- Job: a fixed tube that leads a robot's cables up through its turning base joint and keeps the joint's grease away from them.
- Datum: the underside of the base's iron deck, on the joint's axis. The deck is 22 mm thick with a Ø60 bore, and the tube goes in from below.
- A rotary lip seal for a 60 mm shaft sits in the turning part, 148 to 156 mm above the datum. It turns at up to 206°/s.
- Between 34 and 146 mm a gear sleeve with a 64 mm bore spins round the tube at about 1,260 rpm.
- A plastic lining with 2 mm walls is pressed in later and must leave 48 mm clear.
- Grease outside, dry cables inside; no grease may leak down through the deck.
- Under the deck there is room for Ø108.
- 400 a year.

The seal and the deck set the outside at 60 mm, and the lining sets the bore at 52. That leaves a 4 mm wall and 2 mm of air to the spinning sleeve.

The tube is turned from C45 and blackened. The seal's lip rubs at only 3.6 rad/s × 30 mm = 0.11 m/s, so the journal is left unhardened. Turning leaves a fine spiral that can pump grease past the lip, so the top 15 mm must be plunge-ground to Ra 0.2 to 0.8 µm before blackening.

A Ø104 flange, 7 thick, bears on the deck's underside with four M6 screws on an 84 mm circle. The tube ends 159 above the datum, 3 past the seal. Its top is chamfered 2 × 4 mm to open the lip as it is pushed up. A 1 × 2 mm chamfer would leave the end at Ø58, where a seal for a 60 mm shaft wants Ø56, and the lip might be turned back and leak. The longer chamfer starts 155 above the datum, which still leaves the full 60 mm under the lip. The lining's own lip lies on this end and goes up through the seal ahead of it. At Ø58 it would catch the seal just the same, so the lining's designer is asked to bring it down to Ø56.

An O-ring groove 2.7 wide and 1.6 deep starts 8 mm above the flange, inside the deck's bore, and stops grease from creeping down. It leaves 2.4 mm of wall. Both ends of the bore are chamfered for the lining and the cables.

The part in CadQuery (millimetres):

```python
"""Cable tube. Leads the harness through J1 and keeps the grease from it."""

import cadquery as cq

M6_CLEAR = 6.6
FIT = 0.04  # comes off each spigot and slip-fit shaft
LEAD = 0.5  # lead-in chamfer
GROOVE_W = 2.7
GROOVE_H = 1.6

J1_OUT_Z = 52
J1_OUT_GRIP = 22
TURRET_Z = 258  # the turret's underside
DECK_Z = TURRET_Z - J1_OUT_Z  # the J1 carrier stands here
DECK_UNDER = DECK_Z - J1_OUT_GRIP
TUBE_D, TUBE_BORE, TUBE_FLANGE, TUBE_TOP = 60, 52, 104, 343
TUBE_BOLT_PCD, TUBE_BOLT_GRIP = 84, 7
TUBE_GROOVE_Z = 8


def cable_tube_outline():
    r, bore, low, top = (TUBE_D - FIT) / 2, TUBE_BORE / 2, -TUBE_BOLT_GRIP, TUBE_TOP - DECK_UNDER
    # The long chamfer at the top opens the seal's lip
    return [(bore + 1.5, low), (TUBE_FLANGE / 2, low), (TUBE_FLANGE / 2, 0), (r, 0), (r, top - 4), (r - 2, top), (bore + LEAD, top), (bore, top - LEAD), (bore, low + 1.5)]


tube = cq.Workplane("XZ").polyline(cable_tube_outline()).close().revolve(360, (0, 0), (0, 1))

groove = (
    cq.Workplane("XY", origin=(0, 0, TUBE_GROOVE_Z))
    .circle(TUBE_D / 2 + 1)
    .circle(TUBE_D / 2 - GROOVE_H)
    .extrude(GROOVE_W)
)

bolt_holes = (
    cq.Workplane("XY")
    .polarArray(TUBE_BOLT_PCD / 2, 45, 360, 4)
    .circle(M6_CLEAR / 2)
    .extrude(-TUBE_BOLT_GRIP)
)

result = tube.cut(groove).cut(bolt_holes)
```
